In a drone's fuselage, two upright plates hang the bulkheads on the tubes that carry the wing. This is one of them.

- Datum: the front bulkhead's rear face, and the fuselage's centre plane for heights. The rear bulkhead's front face is 236 mm behind.
- Each bulkhead is 4 mm thick, with a slot 30.2 mm high and 4.2 mm wide, centred 46 mm up.
- A 28 mm tube crosses at 29.1 mm back and 72.4 up, a 15 mm tube at 116.7 back and 63.8 up. Both are bonded in.
- Leads of up to 6.5 mm cross at 59.9, 74.9 and 89.8 mm back, 68.3, 67.2 and 66.2 up.
- The skin leaves 105 mm of height in front and 90 mm behind.
- Load: 180 N at 3 g.
- Two per aircraft, 100 a year.

This plate works in its own plane, which suits plywood: 4 mm birch, laser-cut, bonds well to tubes and bulkheads and fits the slots given. On the large tube alone, 180 N over 28 × 4 mm presses with 1.6 MPa.

The tube holes have 0.2 mm of play for adhesive. Three 11.2 mm holes pass the leads; at their 15 mm pitch that leaves 3.8 mm of wood between them, and larger ones would soon cut the strip away.

The top edge is 96 mm up over the large tube, which leaves about 9 mm above its hole. From there it falls to 66 mm at the rear, under the sloping skin. The bottom edge runs 5 mm below the tabs. Each tab is 30 mm high and 4 mm long, so it ends flush in its bulkhead. A 74 x 22 mm slot lightens the rear part, where no tube passes.

The model, in build123d:

```python
"""Bearer. Hangs the frames on the wing sleeves.

y runs aft and z up. The brief's front bulkhead is the "spar" frame here, so its datum lies at y = -4.
"""

from build123d import *

DATUM_Z, DATUM_RISE = 231, 4
PLY = 4
TAB = 30
FRAMES = {"nose": -456, "front": -140, "spar": -4, "rear": 236}  # rear face of each
BEARER_Z = 46
MAIN_TUBE, REAR_TUBE = (20, 305, 28, 25), (108, 302.5, 15, 12)
LOOM_Y, LOOM_Z, LOOM_D = 66, 303, 11
POWER_PIN = (5, 8, 15)
BODY = Pos(0, 0, DATUM_Z) * Rot(DATUM_RISE, 0, 0)


def point(place, *xyz):
    return tuple((place * Pos(*xyz)).position)


def on_body(y, z):
    """Station and height above the datum of a place in the aircraft."""
    return point(BODY.inverse(), 0, y, z)[1:]


def flank_holes():
    """Station, height and diameter of the skin's holes for the two tubes and the three leads; the bearer's are 0.8 mm smaller."""
    ways = [(LOOM_Y + k * POWER_PIN[2], LOOM_Z, LOOM_D) for k in (-1, 0, 1)]
    return [(*on_body(y, z), d + 1) for y, z, d in (MAIN_TUBE[:3], REAR_TUBE[:3], *ways)]


y0, y1, low = FRAMES["spar"], FRAMES["rear"] - PLY, BEARER_Z - TAB / 2 - 5
with BuildPart() as bearer:
    with BuildSketch(Plane.YZ):
        Polygon((y0, low), (y1, low), (y1, 66), (125, 84), (45, 96), (y0, 96), align=None)
        with Locations((y0, BEARER_Z), (y1, BEARER_Z)):
            Rectangle(2 * PLY, TAB)
        for y, z, d in flank_holes():
            with Locations((y, z)):
                Circle((d - 0.8) / 2, mode=Mode.SUBTRACT)
        with Locations((175, BEARER_Z + 2)):
            SlotOverall(74, 22, mode=Mode.SUBTRACT)
    extrude(amount=PLY / 2, both=True)

result = bearer.part
```
